This is the soft top of the soldering robot's base, where boards and tools get put down. It meets flux, solder crumbs and cleaning alcohol. We build 200 machines a year, one each.

Take the front edge and centreline as datum. The surface is 750 mm wide and 517 mm deep. Two slots, 34 mm wide and centred 150 mm either side, run from 28 to 468 mm; table necks move in them. Cover blocks of 100 x 10 mm stand on bare deck, centred on each slot line at 18.5 and 503.5 mm. Columns fill the strip from 348 mm outward, between 377 and 457 mm. A hose grommet 14.5 mm across sits 308 mm left, at 347 mm. The covers are 132 mm wide, centred on the slots, and their lower edges are 3 mm above the deck at the ends and 14 mm along the sides. The tables are 160 mm wide, centred on the slots too, and pass 5 mm above the deck.

A loose hatch 138 mm wide lies in the middle, from 37 to 392 mm. It must be reachable with the covers in place.

A single sheet of 2 mm NBR covers the whole deck and passes under the covers with 1 mm to spare. NBR is soft under boards and stands up to oil and brief wiping with alcohol. A really hot drip will still mark it. Plain NBR can also hold a charge that harms a board, so the sheet is a static-dissipative grade, under 1 GΩ to earth, with a press stud at the left rear corner wired to the earthed base. The rear panel's designer is asked to clamp the lead's M4 ring under the panel's top screw nearest that corner.

Access to the hatch decides the shape. The two neck slots don't end where the deck's do, but run out through the rear edge. That frees the strip between the tables on three sides. That alone wouldn't let it roll off the hatch with the covers on: the strip is 266 mm wide and the covers leave 168 mm between them, so 49 mm of each edge would be caught underneath. Two slits, 1 mm wide, therefore run 76 mm either side of the centreline, from 28 mm to the rear edge. Each starts in a 4 mm hole, which keeps the rubber from tearing there. The flap between the slits is 152 mm wide and the tables stand 140 mm apart, so they still overhang it by 6 mm on each side. With glue only at the front, along the sides and under the covers, and with both tables pushed to the rear, the flap draws forward from under them and rolls off the hatch while the covers stay on.

The cut-outs for the cover blocks are 102 x 12 mm, so the blocks stand on steel and not on rubber. The columns get 1 mm of clearance and the grommet a 15.5 mm hole.

The mat is laser cut, which needs no die for an outline with this many openings.

The model, in CadQuery:

```python
"""Deck mat. The brief's front edge is at y = -217 and its centreline at x = 0; the top of the deck is at z = 138."""

import cadquery as cq


def mid(span):
    return (span[0] + span[1]) / 2


def size(span):
    return abs(span[1] - span[0])


TABLE_X = (-150, 150)
THIN = 1.5  # sheet of the covers
HALF = 375
BASE_Y = (-295, 300)
DECK = 138
MAT = 2  # static-dissipative NBR; the earth stud's prongs pierce it, so it needs no hole
DECK_FRONT = -217
COLUMN_X = 348
COLUMN_Y = (160, 240)
NECK = 30
Y_COVER_Y = (-205, 293)
END_BLOCK = (100, 10)
DECK_SLOT = (NECK + 4, -189)  # in the deck: width, then front end
HOSE_HOLE_D = 8.5
HOSE_HOLE = (-308, 130)
SLIT_X, SLIT_END = (76, 77), 4  # the slits free a flap over the hatch; their round ends keep it from tearing

plane = cq.Workplane("XY", origin=(0, 0, DECK))
open_end = (DECK_SLOT[1], BASE_Y[1] + 10)  # slots and slits run out through the rear edge

mat = cq.Workplane("XY", origin=(0, DECK_FRONT, DECK)).box(
    2 * HALF, BASE_Y[1] - DECK_FRONT, MAT, centered=(True, False, False)
)

slots = (
    plane.pushPoints([(x, mid(open_end)) for x in TABLE_X])
    .rect(DECK_SLOT[0], size(open_end))
    .extrude(MAT)
    .edges("|Z")
    .fillet(3)
)
columns = (
    plane.pushPoints([(side * HALF, mid(COLUMN_Y)) for side in (-1, 1)])
    .rect(2 * (HALF - COLUMN_X + 1), size(COLUMN_Y) + 2)
    .extrude(MAT)
)
hose_hole = plane.moveTo(*HOSE_HOLE).circle((HOSE_HOLE_D + 7) / 2).extrude(MAT)
slits = (
    plane.pushPoints([(side * mid(SLIT_X), mid(open_end)) for side in (-1, 1)])
    .rect(size(SLIT_X), size(open_end))
    .extrude(MAT)
)
slit_ends = (
    plane.pushPoints([(side * mid(SLIT_X), DECK_SLOT[1]) for side in (-1, 1)])
    .circle(SLIT_END / 2)
    .extrude(MAT)
)
end_block_y = THIN + END_BLOCK[1] / 2
end_blocks = (
    plane.pushPoints([(x, y) for x in TABLE_X for y in (Y_COVER_Y[0] + end_block_y, Y_COVER_Y[1] - end_block_y)])
    .rect(END_BLOCK[0] + 2, END_BLOCK[1] + 2)
    .extrude(MAT)
)

result = mat.cut(slots).cut(columns).cut(hose_hole).cut(slits).cut(slit_ends).cut(end_blocks)
```
